A 20 mm cable harness runs along the outer face of a swinging rod on a palletizing robot, and it needs cover there against knocks and snagging. The rod is 1,220 mm between its pins and offers four flat pads with M6 threads, in a rectangle 700 mm along and 66 mm across, centred on the rod. The harness lies on the middle line and must be free to slide lengthwise as the joints at either end take up slack; the hall is dusty and sometimes splashed, and 300 guards are wanted each year.

A long channel with two feet does the whole job, so the guard is a hat section: 2 mm DC01 sheet, laser-cut with its holes, rounded along one edge at each end, bent four times and painted. Laser and press brake need no tool of their own, which suits 300 a year.

The channel is 38 mm wide and 24 mm high inside. A 20 mm harness can slide and shift sideways in it without being pinched. Square laser-cut edges at its two mouths would chafe the harness where it slides out and bends toward the joints, so the inner edges of both mouths are rounded to 1 mm, half the sheet. A common edge rounder does this on the flat blank, where each is one straight edge; the rounding therefore runs on under the ends of the feet.

At 760 mm the guard reaches 30 mm past the screws at each end. The feet bring the width to 88 mm and leave 11 mm from each hole's centre to the edge. The holes are 6.6 mm, which takes up the spread of bent parts on machined pads.

All bends have a 2 mm inner radius, equal to the sheet, so one set of tools makes them.

The part in CadQuery (millimetres):

```python
"""Cable guard. X runs along the rod from the axis of one pin, and +Y points out of the rod's pads, which lie at y = 345."""

import cadquery as cq

ARM = 1220
CLEAR = {3: 3.4, 4: 4.5, 5: 5.5, 6: 6.6, 8: 9, 10: 11, 12: 13.5, 16: 17.5, 20: 22}

EYE_WIDTH = 62
EYE_GAP = 5
CHEEK_FACE = 280
REAR_EYES = (CHEEK_FACE + EYE_GAP, CHEEK_FACE + EYE_GAP + EYE_WIDTH)
GUARD_SCREWS, GUARD_Y = (700, 66), REAR_EYES[1] - 2
GUARD_LENGTH, GUARD_SHEET, GUARD_INSIDE, GUARD_HEIGHT, GUARD_WIDTH = 760, 2, 38, 24, 88
MOUTH_ROUNDING = 1  # of the inner edges at both ends, over which the harness slides

foot, crown = GUARD_Y + GUARD_SHEET, GUARD_Y + GUARD_HEIGHT
inside, outside, edge = GUARD_INSIDE / 2, GUARD_INSIDE / 2 + GUARD_SHEET, GUARD_WIDTH / 2
hat = [
    (GUARD_Y, edge), (GUARD_Y, inside), (crown, inside),
    (crown, -inside), (GUARD_Y, -inside), (GUARD_Y, -edge),
    (foot, -edge), (foot, -outside), (crown + GUARD_SHEET, -outside),
    (crown + GUARD_SHEET, outside), (foot, outside), (foot, edge),
]

guard = (
    cq.Workplane("YZ", origin=((ARM - GUARD_LENGTH) / 2, 0, 0))
    .polyline(hat).close()
    .extrude(GUARD_LENGTH)
)

# the bends: inner radius, then outer radius
guard = guard.edges("|X").edges("(>>Y[1] or >>Y[-2]) and (not (<Z or >Z))").fillet(GUARD_SHEET)
guard = guard.edges("|X").edges("(<Y or >Y) and (not (<Z or >Z))").fillet(2 * GUARD_SHEET)

# guard screws
screws = (
    cq.Workplane("XZ", origin=(ARM / 2, foot, 0))
    .rarray(*GUARD_SCREWS, 2, 2)
    .circle(CLEAR[6] / 2)
    .extrude(GUARD_SHEET)
)
guard = guard.cut(screws)

# from the crown's inner edges it runs on round the bends and under the feet
guard = guard.edges("|Z").edges(">>Y[-2]").fillet(MOUTH_ROUNDING)

result = guard
```
